- One half of the clamp that joins a drone's landing leg to the cross tie between two legs. The other half is its mirror image across the plane of the two tubes.
- Datum: the point where the tubes' axes meet.
- Leg: a 20 mm tube that runs through, with a 4.2 mm hole at the datum, square to the plane.
- Tie: a 20 mm tube at 14 degrees from square to the leg. It starts 14.6 mm from the datum and has a 4.2 mm hole at 38 mm, also square to the plane.
- An M4 bolt goes through each hole and both halves.
- In a hard landing with sideways drag the joint sees up to 57 N m, in the plane of the tubes.
- The tubes' diameters vary by about 0.1 mm, and the joint must not rattle.
- Mud, crop chemicals and hosing. 4,000 a year.

The clamp must grip tubes that vary a little, so the two halves may not meet. Each stops 0.3 mm short of the middle plane, and the bolts draw both on to the tubes until nothing rattles.

Glass-filled nylon stands the chemicals and is stiff enough. The shell is open towards the middle plane, so it leaves a simple two-part mould without slides. Its ends lean by 1.5 degrees for that.

The run along the leg is 64 mm long with a 3.5 mm wall. The branch reaches 56 mm along the tie with a 3 mm wall, so it holds 41 mm of tube. There 57 N m makes a couple of about 2 kN, or 5 MPa on average on the bore, which the two shells share.

Round pads, ending 14.5 mm from the middle plane, give each bolt's head or nut a flat seat on the curved outside.

The model, in CadQuery:

```python
"""Right tie shell."""

from math import cos, radians, sin, tan
import cadquery as cq

LEG_D = 20
LEG_SPLAY = 14
TEE_D = 27
TEE_PAD, SHELL_GAP = 14.5, 0.6
TIE_TEE = (32, 56, LEG_SPLAY, 38)


def tee_branch(sizes):
    return cq.Vector(cos(radians(sizes[2])), 0, sin(radians(sizes[2])))


def tee_body(sizes):
    half, length, _, bolt = sizes
    branch = tee_branch(sizes)
    body = cq.Workplane("XY").cylinder(2 * half, TEE_D / 2).edges("%CIRCLE").chamfer(1)
    body = body.union(
        cq.Workplane(cq.Plane((0, 0, 0), (0, 1, 0), branch)).circle((TEE_D - 1) / 2).extrude(length)
    )
    bolts = [cq.Vector(0, 0, 0), branch * bolt]
    out = cq.Vector(0, side, 0)
    for at in bolts:
        body = body.union(cq.Workplane(obj=cq.Solid.makeCone(11 / 2, 10 / 2, TEE_PAD - 8, at + out * 8, out)))
    for at in bolts:
        body = body.cut(cq.Workplane(obj=cq.Solid.makeCone(4.1 / 2, 4.3 / 2, TEE_PAD - 9, at + out * 9, out)))
    return body


def tie_shell_room():
    half, length = TIE_TEE[:2]
    branch = cq.Workplane(cq.Plane((0, 0, 0), (0, 1, 0), tee_branch(TIE_TEE))).circle(LEG_D / 2).extrude(length + 1)
    return cq.Workplane("XY").cylinder(2 * (half + 1), LEG_D / 2).union(branch)


side = -1

half_space = (
    cq.Workplane(cq.Plane((0, side * SHELL_GAP / 2, 0), (1, 0, 0), (0, side, 0)))
    .rect(200, 200)
    .extrude(50)
)
shell = tee_body(TIE_TEE).intersect(half_space)

for at, out in (
    (cq.Vector(0, 0, TIE_TEE[0]), cq.Vector(0, 0, 1)),
    (cq.Vector(0, 0, -TIE_TEE[0]), cq.Vector(0, 0, -1)),
    (tee_branch(TIE_TEE) * TIE_TEE[1], tee_branch(TIE_TEE)),
):
    normal = out + cq.Vector(0, side * tan(radians(1.5)), 0)
    x_dir = cq.Vector(0, 1, 0).cross(out)
    shell = shell.cut(cq.Workplane(cq.Plane(at, x_dir, normal)).circle(30).extrude(5))

result = shell.cut(tie_shell_room())
```
